- Bell crank in a gripper: turns a nut's upward pull into a jaw's sideways push. Two per gripper, 4,000 a year, preferably one shape for both sides.
- Datum: pivot axis, a fixed 3 mm pin.
- Input: a 3 mm cross pin that moves straight up and down on a line 14 mm to one side, from 5.5 below the pivot (open) to level with it (closed). Both levers share this pin, inside a slot 5.2 wide, and must not come off it.
- Output: a jaw pocket 4.1 long, 7.6 wide, from 12.6 to 15.8 below the pivot. It moves 2.5 either side of the pivot, toward the cross pin when closing.
- Load: 100 N at the jaw, about 100 N at the cross pin.
- Room: a roof 3.7 above the pivot; a window 11 x 5.8, centred under the pivot, in a plate 9 to 12 below it.
- Greased, indoors.

Two sliding contacts and a pivot need hard surfaces, while the arms want a tough core. So I mill 16MnCr5 from flat bar, case-harden it and grind the bore to 3.03.

The tip arm is 13.5 long and swings 10.7° each way, which gives the 2.5 mm either side. Its round tip, 4 mm across, rolls and slides in the pocket with 0.1 play. The arm tapers from 5 to 3 mm toward the tip; near the hub, 100 N × 10 mm on a section 5 thick and 4.4 wide gives about 62 MPa.

The cross pin runs straight while the lever turns, so its distance from the pivot grows from 14 to 15.0 mm. A slotted eye takes that up, and it is closed so that the lever stays on the pin. The eye is 2.4 thick and lies to one side. A second lever, turned half round, laps beside it: 4.8 in a slot of 5.2, with one shape for both sides.

CAD program (CadQuery, mm):

```python
"""Lever."""

from math import asin, cos, degrees, radians
import cadquery as cq

STROKE = 10  # both jaws together
JAW_TRAVEL = STROKE / 2
LEAD_IN = 0.3
ARM, TIP_D, LEVER_T = 13.5, 4, 5  # from pivot to tip
HUB_R, ARM_W, NECK_W, LEVER_FILLET = 3.5, 5, 3, 2.1
EYE_R, EYE_W, EYE_FROM, EYE_TO = 3, 3.1, 13.9, 15.2  # a closed slot, so that the lever stays on the cross pin; its ends lie along the arm
LAP_FROM, LAP_T = 9, 2.4  # the two eyes lie side by side on one pin
PIVOT_BORE = 3.03
PIVOT_LEAD_IN = 0.5
SWING = 2 * degrees(asin(JAW_TRAVEL / 2 / ARM))
TIP = (-JAW_TRAVEL / 2, -ARM * cos(radians(SWING / 2)))  # with the eye level and the gripper closed


def lever_eye(width, z=0):
    return (
        cq.Workplane("XY", origin=(-(EYE_FROM + EYE_TO) / 2, 0, z))
        .slot2D(EYE_TO - EYE_FROM + width, width)
    )


def lever_blank():
    """The bell crank about its pivot: the eye toward -x, the tip toward -y."""
    level_arm = (
        cq.Workplane("XY")
        .center(-EYE_FROM / 2, 0)
        .rect(EYE_FROM, ARM_W)
        .extrude(LEVER_T / 2, both=True)
    )
    tip_arm = (
        cq.Workplane("XY")
        .polyline([
            (-ARM_W / 2, 0),
            (-NECK_W / 2, TIP_D / 2 - ARM),
            (-NECK_W / 2, -ARM),
            (NECK_W / 2, -ARM),
            (NECK_W / 2, TIP_D / 2 - ARM),
            (ARM_W / 2, 0),
        ])
        .close()
        .extrude(LEVER_T / 2, both=True)
        .rotate((0, 0, 0), (0, 0, 1), -SWING / 2)
    )
    tip = cq.Workplane("XY").center(*TIP).circle(TIP_D / 2).extrude(LEVER_T / 2, both=True)
    sharp = (
        cq.Workplane("XY")
        .circle(HUB_R)
        .extrude(LEVER_T / 2, both=True)
        .union(level_arm)
        .union(lever_eye(2 * EYE_R).extrude(LEVER_T / 2, both=True))
        .union(tip_arm)
        .union(tip)
    )
    return (
        sharp.faces(">Z")
        .wires()
        .toPending()
        .offset2D(LEVER_FILLET)
        .offset2D(-LEVER_FILLET)
        .extrude(-LEVER_T, combine=False)
    )


lap = (
    cq.Workplane("XY")
    .box(EYE_TO, 4 * EYE_R, LEVER_T, centered=(False, True, False))
    .translate((-LAP_FROM - EYE_TO, 0, LAP_T - LEVER_T / 2))
)

# the eye, with a lead-in round both mouths
eye = lever_eye(EYE_W, -LEVER_T / 2).extrude(LAP_T)
mouth = lever_eye(EYE_W + 2 * LEAD_IN, -LEVER_T / 2).extrude(LEAD_IN, taper=45)
far_mouth = mouth.mirror("XY", (0, 0, (LAP_T - LEVER_T) / 2))

# the pivot bore, with a lead-in at both ends
pivot = (
    cq.Workplane("XZ")
    .polyline([
        (0, LEVER_T / 2),
        (PIVOT_BORE / 2 + PIVOT_LEAD_IN, LEVER_T / 2),
        (PIVOT_BORE / 2, LEVER_T / 2 - PIVOT_LEAD_IN),
        (PIVOT_BORE / 2, PIVOT_LEAD_IN - LEVER_T / 2),
        (PIVOT_BORE / 2 + PIVOT_LEAD_IN, -LEVER_T / 2),
        (0, -LEVER_T / 2),
    ])
    .close()
    .revolve(360, (0, 0, 0), (0, 1, 0))
)

result = lever_blank().cut(lap).cut(eye).cut(mouth).cut(far_mouth).cut(pivot)
```
